The cast base of an industrial robot is open below, and this part closes the opening against dust and fingers once the cables are in, yet must come off again for service. Measured from the centre of the opening, its straight sides lie 167 mm to either side and its ends are arcs of 230 mm radius; round it runs a ledge 16 mm above the floor, in a recess 17 mm larger all round, with M5 threads 10 mm deep at 175 mm on the centre line of each straight side and, at both ends, on a 237 mm radius at 0 and ±35 degrees to the long axis. It carries only its own weight, nothing may touch the floor, and 300 are needed a year.

The plate only has to cover a hole and carry itself, so flat S235 sheet, laser cut and powder coated, is enough. No bend or tool is needed.

The outline follows the recess with 2 mm of play all round, since the recess is left as cast: two straight sides 364 mm apart and ends of 245 mm radius. That leaves 15 mm of overlap on the ledge.

At 2 mm thick it weighs about 160,000 mm² × 2 × 7.85 × 10⁻⁶ = 2.5 kg, which one person can hold up while starting the screws. Eight plain 5.5 mm holes take the M5 screws. Their heads are 5 mm high and end 16 − 2 − 5 = 9 mm above the floor, so they need no countersinks.

There is no gasket. Dust tightness therefore depends on how flat the cast ledge is, and has to be tested.

The model, in build123d:

```python
"""Floor plate."""

import math
from build123d import *

CUT = Mode.SUBTRACT
PZ = Vector(0, 0, 1)
METRIC = {3: (0.5, 5.5, 2.5, 3.4, 6.5), 4: (0.7, 7, 3, 4.5, 8), 5: (0.8, 8.5, 4, 5.5, 10), 6: (1, 10, 5, 6.6, 11),
          8: (1.25, 13, 6, 9, 15), 10: (1.5, 16, 8, 11, 18), 12: (1.75, 18, 10, 13.5, 20), 16: (2, 24, 14, 17.5, 26)}
HATCH_R = 245
HATCH_Y = 182
HATCH_THICK = 2


def sin(angle):
    return math.sin(math.radians(angle))


def cos(angle):
    return math.cos(math.radians(angle))


def polar(r, angle, x=0, y=0):
    return x + r * cos(angle), y + r * sin(angle)


HATCH_SCREWS = [polar(HATCH_R - 8, a + turn) for a in (-35, 0, 35) for turn in (0, 180)] + [(0, side * (HATCH_Y - 7)) for side in (-1, 1)]


def hatch_outline(play, z=0):
    r, y = HATCH_R + play, HATCH_Y + play
    x = math.sqrt(r**2 - y**2)
    return Face(Wire([edge for side in (-1, 1) for edge in (Edge.make_three_point_arc((side * x, -side * y, z), (side * r, 0, z), (side * x, side * y, z)),
                                                            Edge.make_line((side * x, side * y, z), (-side * x, side * y, z)))]))


rim = hatch_outline(0)
thick = HATCH_THICK
rounds = [(x, y, METRIC[5][3]) for x, y in HATCH_SCREWS]
windows = ()

with BuildPart() as sheet:
    with BuildSketch():
        add(rim)
        for x, y, d in rounds:
            with Locations((x, y)):
                Circle(d / 2, mode=CUT)
        for window in windows:
            add(window, mode=CUT)
    extrude(amount=thick, dir=PZ)

result = sheet.part
```
